The skids of a small drone are carbon tubes, 10 mm outside and 8 mm inside, cut square. Their ends are sharp, let in dirt, and can scratch floors and hands. Each end needs a cover.

Requirements, measured from the tube's end:
- Cover the end and its outer edge.
- A foam sleeve of 21 mm diameter sits on the tube, its outer end 13 mm in. The cover must stop it from creeping off.
- The floor lies 10.5 mm below the tube's axis; the cover must not carry the drone's weight on flat ground.
- Fit and remove by hand, and stay on in flight and in wet grass.
- Outdoor use in sun, -10 to 45 °C.
- 40,000 a year.

Rubber holds on a smooth tube without glue, and EPDM stands sun and water. The cap is pressed in a shut mould, parted at its mouth, and stretches off the pin.

Its bore is 9.6 mm, so it squeezes the 10 mm tube by 0.2 mm all round. A 0.4 mm chamfer starts it over the edge. The bore is 13 mm deep, which brings the rim exactly to the foam sleeve's end and makes a stop for it.

Walls and end are 1.5 mm thick, but the round at the closed end leaves 1.1 mm at the corner, over the tube's edge. The outside is 12.6 mm across before it stretches over the tube, and hangs about 4 mm clear of a flat floor. The closed end is rounded by 2.5 mm so that it slips through grass.

The model, in CadQuery:

```python
"""Skid cap. The mouth is at z = 0 and the closed end is up; the tube's end comes to z = 13."""

import cadquery as cq

LEAD_IN = 0.4
CAP_D, CAP_L, CAP_BORE, CAP_END, CAP_ROUND = 12.6, 14.5, 9.6, 1.5, 2.5

cap = (
    cq.Workplane("XY")
    .circle(CAP_D / 2)
    .extrude(CAP_L)
    .faces(">Z")
    .edges()
    .fillet(CAP_ROUND)
)
bore = cq.Workplane("XY").circle(CAP_BORE / 2).extrude(CAP_L - CAP_END)
cap = (
    cap.cut(bore)
    .faces("<Z")
    .edges(cq.selectors.RadiusNthSelector(0))
    .chamfer(LEAD_IN)
)

result = cap
```
